On top of a truck's sheet-steel column, this piece closes the column and carries two head posts with a lidar and cap, under 10 kg in all. With x from the centreline and y rearward from the steering axis, the column's plan has corners at (0, −100), (±218, −79) and (±240, 81) mm; the posts' M5 screws come down at (±199, −41.3) and (±213.5, 64.7), and their feet have cable windows of 26 × 44 mm centred at (±206.7, 15.2) and turned 7.8° to follow the column's sides. A beacon with a 52 mm dome pushes up from below at (0, 18), with M3 threads 26 mm either way in x and y; hands reach the edges, and 300 are needed a year.

This is a flat lid with holes, so it is laser-cut from 3 mm S235 and welded to the column. It follows the column's five-cornered plan, with corners rounded to 3 mm.

The posts are screwed down from above, and loose nuts under the lid would be awkward to hold. Four 6.4 mm holes therefore take M5 self-clinching nuts, pressed in from below.

The cable windows repeat those in the post feet, with 12 mm corner radii, so one edge strip can line both sheets. The beacon gets a 53 mm hole, 0.5 mm clear all round, and four 3.4 mm holes for its M3 screws.

At 480 mm the piece is long for tumbling. Its outline, windows and beacon hole are broken 0.3 mm by brushing instead; the small holes are filled by screws and nuts and stay as cut.

The part in FreeCAD (millimetres):

```python
"""Column top."""

import math

import FreeCAD as App
import Part
from FreeCAD import Vector

SIDES = (1, -1)  # right, left
CLEAR = {3: 3.4, 4: 4.5, 5: 5.5, 6: 6.6, 8: 9, 10: 11}  # ISO 273 clearance holes
CLINCH = {3: 4.2, 4: 5.4, 5: 6.4, 6: 8.7}  # holes for self-clinching nuts
WALL_T = 3
EDGE_BREAK, OPEN_HOLE = 0.3, 25  # on cut edges that hands meet; smaller round holes are filled by screws, pins and buttons
COLUMN_X, COLUMN_Y, CREASE_Y, COLUMN_BACK_X, COLUMN_BACK_Y = 218, -79, -100, 240, 81
FLARE = math.degrees(math.atan2(COLUMN_BACK_X - COLUMN_X, COLUMN_BACK_Y - COLUMN_Y))
BEACON_Y = 18
BEACON_D = 52
BEACON_SCREWS = [(u * 26, v * 26) for u in SIDES for v in SIDES]
OPENING_R = 12
POST_HOLE_IN, POST_SCREWS_Y, POST_LEAD_Y, POST_LEAD = 24, (-45, 62), 12, (26, 44)


def side_x(y):
    """Half the column's width at y."""
    return COLUMN_X + (y - COLUMN_Y) * math.tan(math.radians(FLARE))


def both_sides(right):
    """The corners of a symmetric outline, from those of its right half."""
    return [(-c[0], *c[1:]) for c in right[::-1] if c[0]] + list(right)


def post_hole(side, y):
    """A point inside the column's side, y along it to the rear."""
    c, s = math.cos(math.radians(FLARE)), math.sin(math.radians(FLARE))
    normal = Vector(side * c, -s, 0)
    rearward = Vector(side * s, c, 0)
    return Vector(side * side_x(0), 0, 0) - normal * POST_HOLE_IN + rearward * y


def post_lead(side):
    return App.Placement(post_hole(side, POST_LEAD_Y), App.Rotation(Vector(0, 0, 1), -side * FLARE))


COLUMN_PLAN = both_sides([(0, CREASE_Y), (COLUMN_X, COLUMN_Y), (COLUMN_BACK_X, COLUMN_BACK_Y)])
POST_SCREWS = [post_hole(s, y) for s in SIDES for y in POST_SCREWS_Y]


def round_corners(sheet, radius):
    """Rounds the upright edges of a flat piece."""
    return sheet.makeFillet(radius, [e for e in sheet.Edges if e.BoundBox.ZLength > WALL_T / 2])


def circles(places, d):
    """Cutters for round holes through the sheet."""
    return [Part.makeCylinder(d / 2, WALL_T + 2, Vector(p[0], p[1], -1)) for p in places]


def lead_window(side):
    """The cables' way through a post's flanges."""
    width, length = POST_LEAD
    window = Part.makeBox(width, length, WALL_T + 2, Vector(-width / 2, -length / 2, -1))
    return round_corners(window, OPENING_R).transformed(post_lead(side).toMatrix())


def break_edges(sheet, size):
    """Breaks the cut edges round both skins of a sheet piece."""
    rims = [
        e for e in sheet.Edges
        if e.BoundBox.ZLength < WALL_T / 2 and (not e.isClosed() or 2 * e.Curve.Radius > OPEN_HOLE)
    ]
    return sheet.makeChamfer(size, rims)


corners = [Vector(x, y, 0) for x, y in COLUMN_PLAN]
outline = Part.makePolygon(corners + corners[:1])
top = round_corners(Part.Face(outline).extrude(Vector(0, 0, WALL_T)), 3)

cutters = circles(POST_SCREWS, CLINCH[5])
cutters += [lead_window(s) for s in SIDES]
cutters += circles([(x, BEACON_Y + y) for x, y in BEACON_SCREWS], CLEAR[3])
cutters += circles([(0, BEACON_Y)], BEACON_D + 1)
top = top.cut(cutters)

result = break_edges(top, EDGE_BREAK)
Part.show(result)
```
